- Body of a 154 W servo motor: aligns stator and both end pieces, and sheds over 22 W into still air. IP44; 10,000 a year.
- Datum: axis and mounting face; stations run rearward, angles anticlockwise from behind, 90° up.
- Front plate: back face at 5.5, spigot 49.98 × 2.5, four M4 screws at radius 30 (30, 120, 210, 300°).
- Stator: steel, 50.05 ± 0.0095 across, from 24 to 66, 1.47 N m. Keyway on top, 4.2 wide, floor at radius 23.9.
- Rear bracket: seats at 95.5, spigot 48.98 × 3, four M3 screws at radius 28.2 (30, 120, 240, 300°).
- Gasketed cover, also at 95.5: four M3 screws at radius 31.5, on the diagonals.
- Cable gland M16 × 1.5, 19 across flats: on top at 77.5.
- Rating plate, a glued film 20 wide × 30 long: flat on top, centred at 49.
- Earth screw M3 inside: radius 27, 61°, seat at 89.
- Machine screws, 7 mm heads, at radius 40 on the diagonals, are driven straight from behind. Stay within 65 mm square.

The frame needs fins, a closed sealing collar and many screw points, so it is one A380 die casting, bored, milled, tapped and painted.

The die parts on the vertical middle plane. Seven fins a side, at 5.9 mm pitch, point sideways so that the halves draw off them; slides core the bore. The collar is an octagon with slanted sides 35.3 mm from the axis, which leaves 1.2 mm beside a mounting screw's head.

The stator's bore is 50 H6, up to a shoulder at 66 where it steps to 49. The 0.05 mm interference gives about 0.05 / 50 × 71,000 = 71 MPa in the 2.5 mm wall. Heating to 140 °C opens the bore by 0.13 mm for assembly. Warm aluminium loosens its grip on steel, so a tapped M4 hole on top takes a set screw into the keyway.

One groove on each side is nearly filled, to carry an M4 thread. The earth screw sits in a pocket open to the bore. A milled strip seats the gland.

CAD program (CadQuery, mm):

```python
"""Frame."""

import math
import cadquery as cq

STOCK = 0.5  # left on the castings where they are machined
M3, M4, GLAND_THREAD = 3, 4, 16
PITCH = {M3: 0.5, M4: 0.7}
LEAD_IN = 0.4
FLANGE = 65
FLANGE_T = 5.5
DIAGONALS = (45, 135, 225, 315)
TIE_R = 30
TIE_ANGLES = (30, 120, 210, 300)
TUBE_R, FIN_TIP, FIN_PITCH, FIN_T, FINS, FIN_DRAFT = 27.5, 30.1, 5.9, 1.6, 7, 2.5
TOP, RIB_X, BOSS_FLOOR, BLEND, SIDE_DRAFT = 30.4, 18.5, 29.1, 1, 1
COLLAR_Z, FRAME_END, COLLAR, COLLAR_CORNER = 87, 95.5, 31.5, 49.9  # x + y on the slanted sides
COVER_SCREW_R = 31.5
POWER_GLAND_Z, POWER_SEAT = 77.5, 30
STRIP_W, STRIP_Z = 23, 32  # milled strip under gland and rating plate
BORE_D, REAR_BORE_D, TIE_THREAD, EAR_THREAD = 50, 49, 11, 7
CORED, POCKET_D, POCKET_ANGLES = 6.5, 3.6, (150, 210, 330)  # core pins in the thick places
STACK_Z = 24
SHEETS = 84
SHEET_T = 0.5
STACK = SHEETS * SHEET_T
KEY_Z = STACK_Z + STACK / 2
EAR_R = 28.2
EAR_ANGLES = (30, 120, 240, 300)
EARTH_R = 27
EARTH_ANGLE = 61
EARTH_Z = 89
EARTH_POCKET = 6.2


def polar(r, angle):
    return r * math.cos(math.radians(angle)), r * math.sin(math.radians(angle))


def ring_of(r, angles, z=0):
    return [(*polar(r, a), z) for a in angles]


def slope(length, angle):
    return length * math.tan(math.radians(angle))


def outline(points, z=0):
    """A polygon; a point's third number rounds that corner."""
    face = cq.Face.makeFromWires(cq.Wire.makePolygon([cq.Vector(*p[:2]) for p in points], close=True))
    for radius in sorted({p[2] for p in points if len(p) > 2}):
        corners = [cq.Vector(*p[:2]) for p in points if p[2:] == (radius,)]
        face = face.fillet2D(radius, [v for v in face.Vertices() if any((v.Center() - c).Length < 1e-6 for c in corners)])
    return cq.Workplane("XY", origin=(0, 0, z)).placeSketch(cq.Sketch().face(face.outerWire()))


def turned(points):
    """Half a section (radius, z), revolved about z."""
    return cq.Workplane("XZ").polyline(points).close().revolve(360, (0, 0, 0), (0, 1, 0))


def octagon(half, corner, radius, z=0, crown=0):
    """Half is the distance of the four straight sides, corner is x + y on the slanted ones."""
    flat = corner - half
    top = [(flat + crown, half - crown, radius), *([(0, half)] if crown else []), (-flat - crown, half - crown, radius)]
    points = [(half, flat, radius), *top, (-half, flat, radius)]
    return outline(points + [(-p[0], -p[1], *p[2:]) for p in points], z)


def taper(d0, d1, z0, z1):
    """A drafted boss or core pin."""
    return cq.Solid.makeCone(d0 / 2, d1 / 2, z1 - z0, cq.Vector(0, 0, z0))


def blind_thread(d, depth, way=1):
    """A tapped hole from z = 0: the thread at its major diameter, then the tap drill and its point."""
    core, end = (d - PITCH[d]) / 2, depth + 3 * PITCH[d]
    points = [(0, 0), (d / 2, 0), (d / 2, depth), (core, depth), (core, end), (0.1, end + slope(core, 20)), (0, end + slope(core, 20))]
    return turned([(r, way * z) for r, z in points]).val()


def copies(shape, points):
    return cq.Workplane("XY").pushPoints(points).eachpoint(lambda loc: shape.moved(loc))


def gland_plane(z, height):
    """The seat of a gland; its normal points up."""
    return cq.Workplane(cq.Plane(origin=(0, height, z), xDir=(1, 0, 0), normal=(0, 1, 0)))


def fin_section(z):
    """One side of the frame, from the parting at x = 0: seven fins between a flat top and bottom."""
    edge, points = TOP - slope(RIB_X, SIDE_DRAFT), []
    levels = [(k - FINS // 2) * FIN_PITCH for k in range(FINS)]
    flank = lambda level, side, x: (x, level + side * (FIN_T / 2 + slope(FIN_TIP - x, FIN_DRAFT)))
    root = lambda level, side: flank(level, side, math.sqrt(TUBE_R**2 - (level + side * FIN_T / 2) ** 2) + 0.1)
    for k, level in enumerate(levels):
        below, above = (*root(level, -1), 1.2), (*root(level, 1), 1.2)
        if k == 0:
            below = (*flank(level, -1, RIB_X), 3)
        if k == FINS - 2:  # the last groove is filled by a screw's boss
            above = (BOSS_FLOOR, level + FIN_T, 1.2)
        if k == FINS - 1:
            below, above = (BOSS_FLOOR, level - FIN_T, 1.2), (*flank(level, 1, RIB_X), 3)
        points += [below, (*flank(level, -1, FIN_TIP), 0.6), (*flank(level, 1, FIN_TIP), 0.6), above]
    return outline([(0, -TOP), (RIB_X, -edge, 0.8), *points, (RIB_X, edge, 0.8), (0, TOP)], z)


def frame_casting():
    """Fins and collar are one casting; the die parts at x = 0."""
    front, back = FLANGE_T - STOCK, FRAME_END + STOCK
    face = lambda x: COLLAR_Z + slope(x - COLLAR / 2, SIDE_DRAFT)

    def is_joint(edge):
        c = edge.Center()
        return abs(c.z - face(c.x)) < 1e-4 and 0.1 < c.x < COLLAR and abs(c.y) < COLLAR

    side = (
        cq.Workplane("XZ")
        .polyline([(0, face(0)), (FLANGE, face(FLANGE)), (FLANGE, back), (0, back)])
        .close()
        .extrude(0.75 * FLANGE, both=True)
        .union(fin_section(front).extrude(back - front))
    )
    side = side.edges().filter(is_joint).fillet(BLEND)
    side = side.intersect(octagon(COLLAR, COLLAR_CORNER, 2, front, slope(COLLAR_CORNER - COLLAR, SIDE_DRAFT)).extrude(back - front))
    casting = side.union(side.rotate((0, 0, 0), (0, 0, 1), 180))
    return casting.cut(copies(taper(POCKET_D - 0.7, POCKET_D, back - CORED, back), ring_of(EAR_R - 0.3, POCKET_ANGLES)))


bore, rear, c = BORE_D / 2, REAR_BORE_D / 2, LEAD_IN
frame = frame_casting()
# Turned: both ends, the stator's seat with its shoulder, and the bracket's register
frame = frame.cut(turned([(0, 0), (FLANGE, 0), (FLANGE, FLANGE_T), (bore + c, FLANGE_T), (bore, FLANGE_T + c), (bore, STACK_Z + STACK), (rear, STACK_Z + STACK),
                          (rear, FRAME_END - c), (rear + c, FRAME_END), (FLANGE, FRAME_END), (FLANGE, FRAME_END + 1), (0, FRAME_END + 1)]))
frame = frame.cut(copies(blind_thread(M4, TIE_THREAD), ring_of(TIE_R, TIE_ANGLES, FLANGE_T)))
frame = frame.cut(
    cq.Workplane("XY", origin=(0, 0, EARTH_Z))
    .pushPoints([polar(EARTH_R - EARTH_POCKET / 2, EARTH_ANGLE)])
    .slot2D(2 * EARTH_POCKET, EARTH_POCKET, EARTH_ANGLE)
    .extrude(FRAME_END - EARTH_Z)
)
frame = frame.cut(copies(blind_thread(M3, EAR_THREAD, -1), ring_of(EAR_R, EAR_ANGLES, FRAME_END) + ring_of(EARTH_R, [EARTH_ANGLE], EARTH_Z)))
frame = frame.cut(
    cq.Workplane("XY", origin=(0, 0, FRAME_END))
    .pushPoints(ring_of(COVER_SCREW_R, DIAGONALS))
    .circle(M3 / 2)
    .extrude(-(FRAME_END - COLLAR_Z + 1))
)
frame = frame.cut(
    gland_plane((POWER_GLAND_Z + STRIP_Z) / 2, POWER_SEAT)
    .slot2D(POWER_GLAND_Z - STRIP_Z + STRIP_W, STRIP_W, 90)
    .extrude(3)
)
frame = frame.cut(gland_plane(POWER_GLAND_Z, POWER_SEAT).circle(GLAND_THREAD / 2).extrude(-10))
frame = frame.cut(gland_plane(KEY_Z, POWER_SEAT).circle(M4 / 2).extrude(-8))

result = frame
```
